Design the right foot of a 250 g two-legged robot that walks by shifting its weight; 10,000 a year. The foot rolls about a fore-and-aft axis 21.5 above the desk, up to 60° in a step and ±90° at most. From that axis y runs outward; x runs rearward from the leg's middle.

In front, a servo arm drives it: hub 7 across, outer face at x -18.3, and a 1.5 mm blade that points down 16, tapering from 6 to 4. An M2 screw with a 4 mm head enters the shaft. At the rear the leg has a 5 mm stub from x 16.3 to 19, with a 2 mm screw in its end, head 3.8. The leg's lower edges swing at radius 17.

The other ankle is 48 inward, and both feet may turn 45° together. Outward there is room to y 36. Expect 55 N of press, 90 N of pull, and 0.15 N m from the servo.

Held only at the servo shaft, the foot would bend it under the press, so a fork of two lugs shares the load between arm and stub. Sole and fork are one ABS moulding.

The sole is 54.5 mm long and reaches 30 mm outward but only 12.8 inward. The long side gives the edge that pushes the weight across in a step. The short side keeps the feet apart: turned 45° together, they stand 48 cos 45° = 34 mm apart across the soles, which leaves 8 mm between them.

Both lugs have slots in their inner faces, open at the top. The foot slides up over arm and stub, and the two screws keep it there. The arm's slot follows the tapered blade, so torque passes along its length and not through the screw.

A trough of 17.5 mm radius clears the leg's edges by 0.5 mm. The thick places, sole and lugs, are cored from below, where the pockets are out of sight and sink is avoided on top.

CAD program (CadQuery, mm):

```python
"""Right foot."""

from math import cos, radians, sin, tan
import cadquery as cq

ANKLE_Z = 21.5
SIDES = (-1, 1)  # along x: front, rear; along y: inward, outward
WALL = 2.2
DRAFT = 0.6
PLAY = 0.15
FIT = 0.25
CLEAR = 2.3
HEAD_ROOM = 4.2
SERVO_TIP = 29
ARM_HUB = 7
ARM_WEB = 1.7
ANKLE_ARM_L = 16
ANKLE_ARM_ROOT = 6
ANKLE_ARM_TIP = 4
STUB_D = 5
STUB_X = 19
ANKLE_SERVO_X = 12.4
ANKLE_ARM_X = ANKLE_SERVO_X - SERVO_TIP - ARM_WEB
SOLE_L, SOLE_IN, SOLE_OUT, SOLE_T, SOLE_EDGE = 54.5, 12.8, 30, 3.3, 0.6
SOLE_R_IN, SOLE_R_OUT = 3, 8
CROWN_Z, CROWN_BRIM, CROWN_SLOPE, SADDLE_Z = 4.2, 2, 14, 6.3
LUG_R, LUG_FLANK, LUG_IN, LUG_OUT, LUG_LEAN, LUG_EDGE = 9.2, 11, 16.6, 21.2, 2.5, 0.7
TOE_R, SADDLE_R = 4, 3
RING_D, RING_DEPTH, DIMPLE_D, DIMPLE_DEPTH, DIMPLE_AT = 6.8, 0.3, 5, 0.6, (18, 20.5)
BAND_W, BAND_DEPTH = 3.8, 0.2
ARM_SCREW_X, TROUGH_R = -19.6, 17.5
POCKET_L, POCKET_PITCH, POCKET_DEPTH, TOE_POCKET, BRIM_POCKET = 9.8, 11.2, 2, (21.9, 25), (17.5, 23.5)
POCKET_ROWS = ((-10.6, -6.4, 3.4), (-5, 5, POCKET_DEPTH), (6.4, 11, 3.4), (12.4, 25, POCKET_DEPTH))  # from, to, depth
LUG_CORE_X, LUG_CORE_T, LUG_CORE_Y, LUG_CORE_TOP = 19.2, 2.6, 5, 20


def slope(angle):
    return tan(radians(angle))


def block(xs, ys, tip, root, draft=DRAFT):
    """An upright rib or pocket that spans xs and ys at its tip and grows by the draft toward its root."""
    grow = 2 * abs(tip - root) * slope(draft)
    width, depth = abs(xs[1] - xs[0]), abs(ys[1] - ys[0])
    return (
        cq.Workplane(origin=(sum(xs) / 2, sum(ys) / 2, root))
        .rect(width + grow, depth + grow)
        .workplane(offset=tip - root)
        .rect(width, depth)
        .loft(ruled=True)
    )


def rod(start, way, d, length):
    """A cylinder from start along way."""
    return cq.Workplane(cq.Plane(origin=start, normal=way)).circle(d / 2).extrude(length)


def about(middle, size):
    return middle - size / 2, middle + size / 2


def lug_outer(z):
    return LUG_OUT + (ANKLE_Z - z) * slope(LUG_LEAN)


def lug_inner(z):
    return LUG_IN + (z - SADDLE_Z) * slope(DRAFT)


def lug_flank(z):
    return LUG_R / cos(radians(LUG_FLANK)) + (ANKLE_Z - z) * slope(LUG_FLANK)


def sole_outline(inset, z):
    outline = (
        cq.Sketch()
        .push([(0, (SOLE_OUT - SOLE_IN) / 2)])
        .rect(SOLE_L - 2 * inset, SOLE_IN + SOLE_OUT - 2 * inset)
        .reset()
        .vertices(">Y")
        .fillet(SOLE_R_OUT)
        .reset()
        .vertices("<Y")
        .fillet(SOLE_R_IN + inset)
        .reset()
    )
    return cq.Workplane(origin=(0, 0, z)).placeSketch(outline)


def lug_slot(side, reach, outline):
    """A slot in a lug's inner face, open above, whose floor lies reach from the foot's middle at the ankle axis."""
    floor = cq.Plane(
        origin=(side * reach, 0, ANKLE_Z),
        xDir=(0, 1, 0),
        normal=(cos(radians(DRAFT)), 0, -side * sin(radians(DRAFT))),
    )
    return cq.Workplane(floor).placeSketch(outline).extrude(-side * (reach - LUG_IN + SADDLE_R + 1))


def funnel(width):
    """The upper part of a lug's slot: it widens to a lead-in at the lug's top."""
    r, top = width / 2, LUG_R + 1
    return (
        cq.Sketch()
        .segment((r, 0), (r + 0.1, 6))
        .segment((r + 0.1, 6), (r + 0.8, top))
        .segment((r + 0.8, top), (-r - 0.8, top))
        .segment((-r - 0.8, top), (-r - 0.1, 6))
        .segment((-r - 0.1, 6), (-r, 0))
        .arc((-r, 0), (0, -r), (r, 0))
        .assemble()
    )


def ankle_arm_outline(play):
    """The servo arm, pointing down from the ankle axis."""
    end = ANKLE_ARM_L - ANKLE_ARM_TIP / 2
    root, tip = ANKLE_ARM_ROOT / 2 + play, ANKLE_ARM_TIP / 2 + play
    return (
        cq.Sketch()
        .segment((-root, 0), (root, 0))
        .segment((root, 0), (tip, -end))
        .arc((tip, -end), (0, -end - tip), (-tip, -end))
        .segment((-tip, -end), (-root, 0))
        .assemble()
    )


def make_right_foot():
    """A crowned sole with a fork of two lugs. The front lug takes the servo arm, the rear one the leg's stub."""
    high, touch = ANKLE_Z + LUG_R + 2, (LUG_R * cos(radians(LUG_FLANK)), ANKLE_Z + LUG_R * sin(radians(LUG_FLANK)))
    arm_slot = lug_slot(-1, -ANKLE_ARM_X, funnel(ARM_HUB + FIT)).union(
        lug_slot(-1, -ANKLE_ARM_X, ankle_arm_outline(FIT / 2))
    )
    # clears the leg's corners as the ankle rolls
    trough = rod((-SOLE_L / 2, 0, ANKLE_Z), (1, 0, 0), 2 * TROUGH_R, SOLE_L).intersect(
        block(about(0, 2 * lug_inner(0)), about(0, 3 * TROUGH_R), 0, ANKLE_Z)
    )
    sole = (
        sole_outline(0, 0)
        .extrude(SOLE_T, taper=1)
        .faces("<Z or >Z")
        .edges()
        .fillet(SOLE_EDGE)
        .union(sole_outline(CROWN_BRIM, SOLE_T).extrude(CROWN_Z - SOLE_T, taper=90 - CROWN_SLOPE))
    )

    half = [(lug_outer(0), 0), (lug_outer(high), high), (lug_inner(high), high), (LUG_IN, SADDLE_Z)]
    side = (
        cq.Workplane("XZ", origin=(0, SOLE_L, 0))
        .polyline(half + [(-x, z) for x, z in reversed(half)])
        .close()
        .extrude(2 * SOLE_L)
        .edges("|Y")
        .filter(lambda e: abs(e.Center().z - SADDLE_Z) < 0.1)
        .fillet(SADDLE_R)
    )
    foot = (
        cq.Workplane("YZ", origin=(-SOLE_L, 0, 0))
        .moveTo(-touch[0], touch[1])
        .lineTo(-lug_flank(1), 1)
        .lineTo(lug_flank(1), 1)
        .lineTo(*touch)
        .threePointArc((0, ANKLE_Z + LUG_R), (-touch[0], touch[1]))
        .close()
        .extrude(2 * SOLE_L)
        .intersect(side)
    )
    # the rims of the lugs and of the saddle
    foot = (
        foot.edges("not |Y")
        .filter(lambda e: e.BoundingBox().zlen > 0.1 or abs(e.Center().z - SADDLE_Z) < 0.1)
        .fillet(LUG_EDGE)
    )
    foot = (
        foot.union(
            cq.Workplane(origin=(0, 0, SOLE_T - 0.1 - SOLE_T)).rect(2 * SOLE_L, 2 * SOLE_L).extrude(SOLE_T)
        )
        .edges(cq.selectors.BoxSelector((-SOLE_L / 2, -SOLE_L / 2, SOLE_T - 0.2), (SOLE_L / 2, SOLE_L / 2, SOLE_T)))
        .fillet(TOE_R)
        .intersect(sole_outline(0.1, SOLE_T - 1).extrude(high, taper=1))
        .union(sole)
        .cut(trough)
        .cut(arm_slot)
        .cut(lug_slot(1, STUB_X + 0.3, funnel(STUB_D + 2 * PLAY)))
    )

    for s in SIDES:
        inward = cq.Vector(-s * cos(radians(LUG_LEAN)), 0, -sin(radians(LUG_LEAN)))
        ring = cq.Solid.makeCone(
            RING_D / 2 + RING_DEPTH,
            RING_D / 2 - RING_DEPTH,
            2 * RING_DEPTH,
            cq.Vector(s * LUG_OUT, 0, ANKLE_Z) - inward * RING_DEPTH,
            inward,
        )
        # a shallow band runs from the ring to the lug's top
        band = (
            cq.Workplane("XZ", origin=(0, BAND_W / 2, 0))
            .polyline([(s * (lug_outer(z) + out), z) for z, out in ((ANKLE_Z, -BAND_DEPTH), (ANKLE_Z, 1), (high, 1), (high, -BAND_DEPTH))])
            .close()
            .extrude(BAND_W)
        )
        foot = foot.cut(ring).cut(band)

    foot = (
        foot.cut(rod((ARM_SCREW_X, 0, ANKLE_Z), (-1, 0, 0), HEAD_ROOM + 0.1, WALL))
        .cut(rod((ARM_SCREW_X, 0, ANKLE_Z), (1, 0, 0), CLEAR, WALL))
        .cut(rod((STUB_X, 0, ANKLE_Z), (1, 0, 0), HEAD_ROOM - 0.1, 2 * WALL))  # the pivot screw's head runs in it
    )
    dimple = cq.Solid.makeCone(
        DIMPLE_D / 2 - 2 * DIMPLE_DEPTH,
        DIMPLE_D / 2 + 2 * DIMPLE_DEPTH,
        2 * DIMPLE_DEPTH,
        cq.Vector(*DIMPLE_AT, CROWN_Z - DIMPLE_DEPTH),
        cq.Vector(0, 0, 1),
    )
    foot = foot.cut(dimple)

    # Sole and lugs are cored from below
    for *ys, depth in POCKET_ROWS:
        for k in (-1, 0, 1):
            foot = foot.cut(block(about(k * POCKET_PITCH, POCKET_L), ys, depth, -1, 2))
    for s in SIDES:
        foot = foot.cut(block([s * x for x in TOE_POCKET], (POCKET_ROWS[0][0], POCKET_ROWS[2][1]), POCKET_DEPTH - 0.4, -1, 2))
        foot = foot.cut(block([s * x for x in BRIM_POCKET], POCKET_ROWS[3][:2], POCKET_DEPTH - 0.2, -1, 2))
    for x in (-LUG_CORE_X, LUG_CORE_X):
        for s in SIDES:
            sections = []
            for z in (-1, LUG_CORE_TOP):
                near, far = LUG_CORE_Y + z * slope(DRAFT), lug_flank(z) - WALL
                x0, x1 = about(x, LUG_CORE_T - 2 * z * slope(1))
                corners = [(x0, s * near), (x1, s * near), (x1, s * far), (x0, s * far)]
                sections.append(cq.Wire.makePolygon([cq.Vector(*p, z) for p in corners], close=True))
            foot = foot.cut(cq.Solid.makeLoft(sections, True))
    foot = foot.cut(block(about(LUG_CORE_X, LUG_CORE_T - 0.6), about(0, 2 * LUG_CORE_Y - 3.2), ANKLE_Z - STUB_D, -1, 1))
    return foot.cut(block(about(-LUG_CORE_X, LUG_CORE_T), about(0, 2 * LUG_CORE_Y - 2.8), SOLE_T, -1, 1))


result = make_right_foot()
```
